- Connects the worm wheel under a robot's turret to the column above, and leads two cables, 6 and 5 mm thick, up through the greased gear room.
- Datum: the wheel's middle plane, z up.
- Worm wheel: 18 mm wide, 54 mm bore, six M5 screws from below on a 68 mm circle.
- Code ring: 82 mm bore, from z = 10 to 16.
- Crossed roller bearing, 60 mm bore: its inner ring starts at z = 20, and hub and column must clamp it between them.
- Column: foot at z = 23.2, six M6 threads on a 44 mm circle.
- Shaft seal 30 × 40 × 7, from z = -30 to -23.
- Housing bore: 84 mm, from z = 17 to 20.
- Loads: 110 N m of turning torque, 300 N m of tilting. 60 a year.

Everything here lies round one axis, so it is a turned part with a hole up the middle. The 24 mm bore passes both cables. Its 30 mm neck reaches down to z = -31, through the seal, so the grease never meets them.

The wheel sits on a 54 mm seat under an 82 mm flange, which also carries the code ring and clears the housing by 1 mm. A raised land, 68 mm across, touches only the bearing's inner ring, and a 3 mm spigot centres it. The spigot ends 0.2 mm short of the column, so the screws really clamp the ring.

Those six M6 screws go through from below. Tilting loads the worst one with 4 × 300 / (6 × 0.044) = 4.5 kN, well within an M6 of class 12.9. The wheel's screws see 540 N each at 110 N m, in threads cut through the 7075 flange.

The model, in FreeCAD:

```python
"""Turret hub."""

import math
import FreeCAD as App
import Part
from FreeCAD import Vector

SHELF_Z = 200
TURRET_WORM_Z = 230
SLEW_Z = 250
NECK_SEAL = (30, 40, 7)
COLUMN_PCD = 44


class WormSet:
    """A single-start worm with its wheel, and the box round them."""

    def __init__(self, face, pilot, flange, wheel_screws):
        self.face = face
        self.pilot = pilot
        self.flange = flange
        self.wheel_screws = wheel_screws  # thread, circle, length


LARGE = WormSet(face=18, pilot=54, flange=82, wheel_screws=(5, 68, 25))
CLEAR = {3: 3.4, 4: 4.5, 5: 5.5, 6: 6.6, 8: 9, 10: 11}  # ISO 273
Z = Vector(0, 0, 1)


def polar(r, angle):
    return r * math.cos(math.radians(angle)), r * math.sin(math.radians(angle))


def circle_of(pcd, count, start=0):
    return [polar(pcd / 2, start + 360 * k / count) for k in range(count)]


def chamfered(corners):
    """A half section (r, z); a third number chamfers that corner."""
    points = []
    for before, (r, z, *c), after in zip(corners[-1:] + corners[:-1], corners, corners[1:] + corners[:1]):
        p = Vector(r, 0, z)
        if c:
            points += [p + (Vector(q[0], 0, q[1]) - p).normalize() * c[0] for q in (before, after)]
        else:
            points.append(p)
    return points


def turned(*corners):
    points = chamfered(list(corners))
    profile = Part.Face(Part.Wire(Part.makePolygon(points + points[:1])))
    return profile.revolve(Vector(0, 0, 0), Z, 360)


def drill(points, z, d, depth, way):
    """Round cutters that start at height z and run along way."""
    return [Part.makeCylinder(d / 2, depth, Vector(x, y, z), way) for x, y in points]


face, top, foot, neck = LARGE.face / 2, SLEW_Z - TURRET_WORM_Z, SHELF_Z - TURRET_WORM_Z - 1, NECK_SEAL[0] / 2
part = turned((12, foot, 1), (neck, foot, 1), (neck, -face), (LARGE.pilot / 2 - 0.01, -face, 0.5), (LARGE.pilot / 2 - 0.01, face),
              (LARGE.flange / 2, face, 0.3), (LARGE.flange / 2, top - 0.5, 2), (34, top - 0.5), (34, top),
              (29.98, top), (29.98, top + 3, 0.5), (12, top + 3, 1))
holes = drill(circle_of(COLUMN_PCD, 6), top + 3, CLEAR[6], top + 3 + face, -Z)
# threads, plain at their major diameter
holes += drill(circle_of(LARGE.wheel_screws[1], 6, 30), face, LARGE.wheel_screws[0], top - face, Z)

result = part.cut(holes)
Part.show(result)
```
